The sprung drive of a tote carrier slides on two vertical posts. This piece holds the posts' upper ends and hangs the whole unit in the frame. Datum: its centre, x across the vehicle.

Above it are two frame lugs at x = ±112, 36 mm wide, with 11 mm holes at y = ±25; M8 screws come down through them and must find their thread here. The posts stand at (±70, 0). Each has a 40 mm collar and a 16 mm spigot, 5 mm long, with two flats 13 mm apart facing ±y. An M10 flange bolt from above pulls the post up, and the post must not turn with it.

A spring pushes up round each post with 275 N. Braking puts 200 N on each post at ground level, 258 mm below the collar's seat. Room: 280 x 90 mm, 12 mm high. 150 a year.

Braking decides the thickness. Each post twists the plate with 200 × 258 = 52 N m between itself and the nearest lug. In a section of 76 x 8 mm that makes about 34 MPa in shear; at 4 mm it would be four times as much, and the posts would visibly lean.

Eight millimetres also suit the other jobs: a full diameter of thread for the M8 screws, tapped right into the plate, and room for the 5 mm spigot with the bolt's flange bearing above it.

The post holes are 16.4 mm with flats 13.4 mm apart. The flats hold the post against its bolt's torque, so no second spanner has to reach in among the springs.

It is laser cut from S235, 260 x 76 mm, with a 70 x 36 mm window in the middle. The threads are drilled and tapped in a jig, then it is zinc plated.

The part in CadQuery (millimetres):

```python
"""Top plate."""

import cadquery as cq

LUG_X = 112
LUG_SCREW_Y = 25
POST_X = 70
TOP_PLATE, TOP_PLATE_T = (260, 76), 8
SPIGOT_D = 16
SPIGOT_FLATS = 13
SPIGOT_PLAY = 0.4

window = cq.Workplane("XY").rect(70, 36).extrude(TOP_PLATE_T).edges("|Z").fillet(12)

spigots = (
    cq.Workplane("XY")
    .pushPoints([(-POST_X, 0), (POST_X, 0)])
    .circle((SPIGOT_D + SPIGOT_PLAY) / 2)
    .extrude(TOP_PLATE_T)
    .intersect(
        cq.Workplane("XY")
        .rect(TOP_PLATE[0], SPIGOT_FLATS + SPIGOT_PLAY)
        .extrude(TOP_PLATE_T)
    )
)

plate = (
    cq.Workplane("XY")
    .rect(*TOP_PLATE)
    .extrude(TOP_PLATE_T)
    .edges("|Z")
    .fillet(8)
    .cut(window)
    .cut(spigots)
    .faces(">Z")
    .workplane(origin=(0, 0, TOP_PLATE_T))
    .rarray(2 * LUG_X, 2 * LUG_SCREW_Y, 2, 2)
    .hole(8)  # M8
)

result = plate
```
